- Job: hold the outer ring of a servo motor's front bearing in its shield, so that the shaft stays put endwise.
- Datum: the bearing's rear face. The bearing is 52 mm outside, and its inner ring, which turns, is 33.6 mm across.
- The shield's hub ends 0.15 mm short of that face. It has four M4 holes on a 64 mm circle, 90° apart, tapped 10 mm deep.
- A 33 mm shaft collar turns in the middle.
- The rotor's end ring, 78 mm across, turns 5 mm behind the datum. Nothing may reach it, screw heads included.
- All round stands the winding's resin, with an 82 mm bore.
- Load: up to 196 N along the shaft, pushing the bearing out of its seat.
- It works dry, near 110 °C. 30,000 a year.

With only 5 mm before the spinning end ring, the screw heads decide the shape. A pan head of 3.1 mm would leave less than 2 mm for the plate, so the screws are countersunk. A 4 mm plate takes a 9.2 mm sink, 2.35 mm deep, and still has 1.65 mm of straight hole under it. That leaves 1 mm to the rotor.

The plate is a flat ring blanked from S355, then drilled, countersunk and zinc-plated. Its 45 mm bore covers the outer ring's rim and stays 5.7 mm away from the inner ring. The outside is 76 mm: 1.4 mm of steel beyond the sinks, and 3 mm of air to the resin.

The bearing stands 0.15 mm proud of the hub, so the plate meets the ring first and the screws clamp it. The cones of the four screws also centre the plate, which therefore needs no spigot.

CAD program (CadQuery, mm):

```python
"""Bearing retainer."""

import cadquery as cq

RETAINER_D, RETAINER_BORE, RETAINER_T, RETAINER_PCD = 76, 45, 4, 64
RETAINER_HOLE = 4.5
RETAINER_SINK = 9.2

result = (
    cq.Workplane("XY")
    .circle(RETAINER_D / 2)
    .circle(RETAINER_BORE / 2)
    .extrude(RETAINER_T)
    .faces(">Z")
    .workplane(origin=(0, 0, RETAINER_T))
    .polarArray(RETAINER_PCD / 2, 45, 360, 4)
    .cskHole(RETAINER_HOLE, RETAINER_SINK, 90)
)
```
